We need the plate that closes each end of a crane resistor bank and bolts it to a rack. Take the centre of the face toward the resistor stacks as datum.

- Four M10 rods pass through at 60 mm (vertical) × 250 mm (horizontal) centres. Insulating bushings grip the plate from both sides. They bear on it over 26 mm diameter, and a 17.6 mm rim enters from outside. The rods end 24 mm out from the datum face.
- M10 rack bolts run vertically, 235 mm apart and 16 mm out from that face. Their position along the rods varies by ±2 mm. The next bank bolts on top in the same way.
- The banks above put 200 N on each plate.
- An M6 earth stud is needed. One plate of each pair also carries a 40 × 70 mm rating plate on two 3 mm rivets, set diagonally 28 mm (vertical) and 56 mm (horizontal) apart.

Room: 180 mm high, 340 mm wide. Dusty crane room. 4,000 a year.

The plate has to turn a vertical face into two horizontal bolting faces, so I fold a channel: 305 × 160 mm with 30 mm flanges, in 2 mm DC01, zinc plated. The flanges also reach past the rod ends at 24 mm. At 4,000 a year a turret punch and a press brake do it without a dedicated press tool.

With 200 N at the flange's very edge, the web bends under 200 × 29 = 5,800 N mm. Across the rod holes 269 mm of width is left, a section modulus of 179 mm³, so the stress is 32 MPa. Two ribs, 2.5 mm high, run from flange toward flange and stiffen the web.

The rod holes are 18 mm, for the 17.6 mm rims. The two 16 mm holes midway between them take no part of this bank and can be left out. Each flange has two slots 11 × 16 mm, long way along the rods, which take up the rack's ±2 mm. They start 4 mm beyond the bend. The earth stud sits off centre at (−40, 40), clear of rivets and ribs.

CAD program (build123d, mm):

```python
"""End plate. A channel: the face toward the stacks is z = 0, flanges and ribs stand up.
On the rack x is vertical, y horizontal, and z runs outward along the rods."""

from build123d import *

PLATE_W, PLATE_L, PLATE_T, FLANGE, BEND_R = 160, 305, 2, 30, 2
ROD_X, ROD_Y = 30, 125                              # half the rods' spacing
SLOT_W, SLOT_L, SLOT_Y, SLOT_Z = 11, 16, 117.5, 16  # for M10 mounting bolts (ISO 273)
RIB_L, RIB_W, RIB_H, RIB_Y = 120, 6, 2.5, 88        # length and width are those of the rib's flat top
WIDE_HOLE = 16
EARTH_D = 6
EARTH_AT = (-40, 40)
RIVET_HOLE = 3.2
RIVET_X = 14
RIVET_Y = 28
PLATE_HOLE = 18
RIVETS = [(-RIVET_X, -RIVET_Y), (RIVET_X, RIVET_Y)]

with BuildPart() as plate:
    with BuildSketch(Plane.XZ) as section:
        Rectangle(PLATE_W, FLANGE, align=(Align.CENTER, Align.MIN))
        fillet(section.vertices().group_by(Axis.Y)[0], BEND_R + PLATE_T)
        with Locations((0, PLATE_T)):
            RectangleRounded(PLATE_W - 2 * PLATE_T, 2 * FLANGE, BEND_R, align=(Align.CENTER, Align.MIN), mode=Mode.SUBTRACT)
    extrude(amount=PLATE_L / 2, both=True)
    for z, mode in ((PLATE_T, Mode.ADD), (0, Mode.SUBTRACT)):
        with BuildSketch(Plane.XY.offset(z)):
            with GridLocations(0, 2 * RIB_Y, 1, 2):
                SlotOverall(RIB_L + 2 * RIB_H, RIB_W + 2 * RIB_H)
        extrude(amount=RIB_H, taper=45, mode=mode)
    with GridLocations(2 * ROD_X, 2 * ROD_Y, 2, 2):
        Hole(PLATE_HOLE / 2)
    with GridLocations(0, 2 * ROD_Y, 1, 2):
        Hole(WIDE_HOLE / 2)
    with Locations(EARTH_AT):
        Hole(EARTH_D / 2)
    with Locations(RIVETS):
        Hole(RIVET_HOLE / 2)
    with BuildSketch(Plane.YZ):
        with Locations((-SLOT_Y, SLOT_Z), (SLOT_Y, SLOT_Z)):
            SlotOverall(SLOT_L, SLOT_W, rotation=90)
    extrude(amount=PLATE_W, both=True, mode=Mode.SUBTRACT)

result = plate.part
```
